- Holds four live bars apart near a busway's open end, and backs a sponge bulkhead. 3,000 a year.
- Datum: the top of two metal shelves (z = 0), midway between them (y = 0).
- Shelves begin at y = ±60.8. M5 studs stand on them at y = ±69, 16 mm high, with 15 mm washers.
- Bars: 5.5 mm thick over their sleeves, centred on y = ±12 and ±36, upper edges at z = -10.5. They run at about 100 °C.
- In a short circuit a bar's edge pushes sideways with up to 1.5 kN.
- The 12 mm sponge is bonded to one face. Its 4 mm deep lip, 5 mm high, must be squeezed to about 3 mm under a cover at z = 20, right across between ledges at y = ±83.4.
- Surface leakage between bars should be long.

It must insulate at 100 °C and stay stiff, so I compression-mould it in BMC, a glass-filled thermoset. At this volume one mould serves all six places in a tee.

A comb, 118 mm wide, drops between the shelves. Its slots are 5.9 mm at the root, 0.4 over the sleeved bar, and widen with 1 degree of draft. They hold about 13 mm of each edge. Loaded halfway down, 1.5 kN bends a tooth to about 9 MPa.

Ears 7 mm thick lie on the shelves, with 6 mm holes round the studs. The mould parts under them. Square pockets core out the thick teeth from above, and 4 mm grooves in the three inner teeth lengthen the leakage path round their tips. The shortest path runs straight across a tooth's end face, above the groove, and stays at about 18 mm. For the bars' 400 V some 6 mm would do, but their 8 kV impulse rating asks for 8 mm through air, and the surface path may not be shorter than that. So 18 mm is ample.

A 4 mm fence along one edge rises to z = 17 and so leaves the lip its 3 mm. It is 164 mm long and stops about 1.5 short of the ledges. The block is 24 mm thick so that the washers lie beside the fence.

CAD program (CadQuery, mm):

```python
"""Spacer block. A comb over the bars' edges. Its ears lie on the shelves at z = 0, where the mould parts."""

from math import radians, tan
import cadquery as cq

SIDES = (-1, 1)
WALL = 3
SHELF_TOP = 51
BOLT_Y = 69
BAR_WIDTH = 80
BAR_THICK = 4.5  # 2.8 A/mm2
CONTACT_PITCH = 24
INNER, OUTER = 0.5, 1.5  # a bar's place, in pitches from the middle
WRAP = 0.5  # thickness of a bar's shrink sleeve
STACK_EDGE = BAR_WIDTH / 2 + WRAP
BLOCK_LENGTH = 154
BLOCK_HOLE = 6
BLOCK_THICK = 24  # the washers lie beside the fence
BLOCK_EAR = 7
BLOCK_BODY = 118
FENCE_THICK, FENCE_HEIGHT, FENCE_LENGTH = 4, 17, 164  # a wall between the ledges, under the sponge's lip
BLOCK_DEPTH = 24  # under the ears
BLOCK_PLAY = 0.4  # across a slot
BLOCK_ROOT_PLAY = 0.5  # over a bar's edge
BLOCK_POCKET = 11
BLOCK_POCKET_DEPTH = 22
CREEP_GROOVE = 4
DRAFT = 1


def bar_places():
    return [(way * place * CONTACT_PITCH, 0) for way in SIDES for place in (INNER, OUTER)]


slot_root = STACK_EDGE + BLOCK_ROOT_PLAY - SHELF_TOP
slot_depth = BLOCK_DEPTH + slot_root
slot_mouth = BAR_THICK + 2 * WRAP + BLOCK_PLAY + 2 * slot_depth * tan(radians(DRAFT))

ears = (
    cq.Workplane("XY")
    .placeSketch(cq.Sketch().rect(BLOCK_THICK, BLOCK_LENGTH).vertices().fillet(WALL))
    .extrude(BLOCK_EAR, taper=DRAFT)
)
fence = (
    cq.Workplane("XY")
    .center((BLOCK_THICK - FENCE_THICK) / 2, 0)
    .rect(FENCE_THICK, FENCE_LENGTH)
    .extrude(FENCE_HEIGHT, taper=DRAFT)
)
body = (
    cq.Workplane("YX")
    .placeSketch(cq.Sketch().rect(BLOCK_BODY, BLOCK_THICK).vertices().fillet(WALL))
    .extrude(BLOCK_DEPTH, taper=DRAFT)
)
slots = (
    cq.Workplane("YZ")
    .placeSketch(
        cq.Sketch()
        .push([(y, slot_root - slot_depth / 2) for y, _ in bar_places()])
        .trapezoid(slot_mouth, slot_depth, 90 - DRAFT)
    )
    .extrude(BLOCK_THICK, both=True)
)
# grooves lengthen the creepage path round the teeth's tips, not the one across their end faces
grooves = (
    cq.Workplane("YZ")
    .placeSketch(
        cq.Sketch()
        .push([(i * CONTACT_PITCH, CREEP_GROOVE / 2 - BLOCK_DEPTH) for i in (-1, 0, 1)])
        .trapezoid(CREEP_GROOVE, CREEP_GROOVE, 90 - 3 * DRAFT)
    )
    .extrude(BLOCK_THICK, both=True)
)
pockets = (
    cq.Workplane("YX")
    .workplane(offset=-BLOCK_EAR)
    .placeSketch(
        cq.Sketch()
        .push([(i * CONTACT_PITCH, 0) for i in (-2, -1, 0, 1, 2)])
        .rect(BLOCK_POCKET, BLOCK_POCKET)
        .reset()
        .vertices()
        .fillet(WALL / 2)
    )
    .extrude(BLOCK_POCKET_DEPTH, taper=DRAFT)
)
holes = (
    cq.Workplane("XY")
    .pushPoints([(0, way * BOLT_Y) for way in SIDES])
    .circle(BLOCK_HOLE / 2)
    .extrude(BLOCK_EAR, taper=-DRAFT)
)

result = ears.union(fence).union(body).cut(slots).cut(grooves).cut(pockets).cut(holes)
```
